An air cylinder that pushes with up to 3 kN swings a few degrees on this pivot as it tilts a tool. The cylinder's fork is 48 mm wide over its two cheeks, with a gap of 19.45 mm, and straddles a fixed steel lug 19.05 mm thick; both have 16 mm holes. A fitter must be able to take the cylinder off with hand tools, and one pivot per machine makes 60 a year.

Strength is no problem at the given 16 mm. Bending between the fork's cheeks is about 18 N·m, or 46 MPa, and the lug sees 3000 / (16 x 19.05) = 10 MPa. Plain C45 needs no hardening for such a slow, small swing.

What matters is that it stays in and comes out easily. One end has a head, 22 mm across and 4 mm thick. The other has a groove for a standard 16 mm circlip, which a fitter removes with pliers. The groove begins 48.2 mm from the head, so the fork is held with a little play and never pinched.

The shank is turned to 15.95 mm to slide in by hand, with a small bevel to find the holes. Zinc plating keeps it from rusting in.

The model, in CadQuery:

```python
"""Arm pin."""

import cadquery as cq

ARM_PIN_D = 16
FORK_W = 48
CIRCLIP_16 = (15.2, 1.1, 1)


def circlip_end(d, clip, z):
    groove, width, _ = clip
    return [(d, z), (groove, z), (groove, z + width), (d, z + width), (d, z + 3.5), (d - 1, z + 4)]


ARM_PIN_GROOVE = FORK_W + 0.2
ARM_PIN = [(22, -4), (22, 0), (ARM_PIN_D - 0.05, 0), *circlip_end(ARM_PIN_D - 0.05, CIRCLIP_16, ARM_PIN_GROOVE)]

outline = [(0, ARM_PIN[0][1]), *[(d / 2, z) for d, z in ARM_PIN], (0, ARM_PIN[-1][1])]

result = cq.Workplane("XZ").polyline(outline).close().revolve(360, (0, 0), (0, 1))
```
